A coil under the top of a desk ornament kicks a passing magnet. Design the spool that carries it. Heights are from the board's upper face.

- A soft steel core, 5 mm across and 24 long, stands upright from -4.5 to 19.5 mm.
- Two windings lie one over the other: 32 m of wire 0.17 mm over its enamel, then 285 m of 0.06 mm.
- Their four ends must reach four terminal pins, 1 mm across and 5.5 long, without crossing the layers. The pins go through the 1.2 mm board at 9.5 mm left and right and 2.3 mm front and back of the core, and are soldered.
- Wire wrapped on the pins must not be pinched against the board.
- Room: 17 mm from front to back, 30 mm from left to right, and up to 19.9 mm high.
- Quantity: 50,000 a year.

Soldering heats the pins while they sit in the plastic, so the spool is glass-filled PBT, moulded round core and pins so that nothing works loose.

The wire needs 32,000 × 0.17² + 285,000 × 0.06² = 1,950 mm³. A barrel of 7.4 mm leaves 1.2 mm round the core. With 15.1 mm between the flanges, a coil 15.6 across has 2,240 mm³, enough for ordinary winding.

The upper flange is 16 across. The lower one is an ellipse of 24 x 16, long enough to hold the pins yet within the 17 mm. It is 2 mm thick to grip them.

A slot on each side of this flange, 1.2 wide at the barrel and wider outward, takes two wire ends down from any layer. A hub holds the flange 1.2 mm off the board, and the ends are wrapped on the pins in that gap.

The tool parts through the axis, and both flanges taper inside by 0.2 mm to release.

CAD program (FreeCAD, mm):

```python
"""Bobbin. Spool, moulded round the core and four pins. Each winding's ends go down a slot in the thick flange
and are wrapped on the pins under it, where the hub keeps them off the board."""

import FreeCAD as App
import Part
from FreeCAD import Vector

wire_chamfer = 0.3
core_d, core_l = 5, 24
bobbin_d, bobbin_h, barrel_d, flange_t, flange_taper = 16, 19.5, 7.4, 1.2, 0.2
pin_flange_l, pin_flange_t, standoff, lead_slot = 24, 2, 1.2, 1.2
terminal_d = 1
terminal_x = 9.5
terminal_pitch = 4.6
winding_z = standoff + pin_flange_t
winding_h = bobbin_h - flange_t - winding_z
core_z = bobbin_h - core_l
terminals = {name: (x * terminal_x, y * terminal_pitch / 2)
             for name, x, y in (("drive start", -1, 1), ("drive end", -1, -1), ("sense start", 1, -1), ("sense end", 1, 1))}


def make_core():
    core = Part.makeCylinder(core_d / 2, core_l)
    return core.makeChamfer(wire_chamfer, [e for e in core.Edges if isinstance(e.Curve, Part.Circle)])


barrel, rim, lug, top = barrel_d / 2, bobbin_d / 2, pin_flange_l / 2 + 1, winding_z + winding_h
profile = [(0, 0), (barrel, 0), (barrel, standoff), (lug, standoff), (lug, winding_z - flange_taper), (barrel, winding_z),
           (barrel, top), (rim, top + flange_taper), (rim, bobbin_h), (0, bobbin_h), (0, 0)]
bobbin = Part.Face(Part.makePolygon([Vector(x, 0, z) for x, z in profile]))
bobbin = bobbin.revolve(Vector(0, 0, 0), Vector(0, 0, 1), 360)
bobbin = bobbin.cut(make_core().translated(Vector(0, 0, core_z)))

ellipse = Part.Wire(Part.Ellipse(Vector(0, 0, 0), pin_flange_l / 2, rim).toShape())
outside = Part.makeBox(3 * lug, 3 * lug, winding_z, Vector(-1.5 * lug, -1.5 * lug, 0))
outside = outside.cut(Part.Face(ellipse).extrude(Vector(0, 0, winding_z)))

slot = Part.Face(Part.makePolygon([
    Vector(barrel, lead_slot / 2, 0), Vector(barrel, -lead_slot / 2, 0),
    Vector(barrel + lug, -0.7 * lead_slot, 0), Vector(barrel + lug, 0.7 * lead_slot, 0),
    Vector(barrel, lead_slot / 2, 0)])).extrude(Vector(0, 0, winding_z))
slots = [slot, slot.mirror(Vector(0, 0, 0), Vector(1, 0, 0))]
pins = [Part.makeCylinder(terminal_d / 2, winding_z, Vector(x, y, 0)) for x, y in terminals.values()]

result = bobbin.cut(outside.multiFuse(slots + pins)).removeSplitter()
Part.show(result)
```
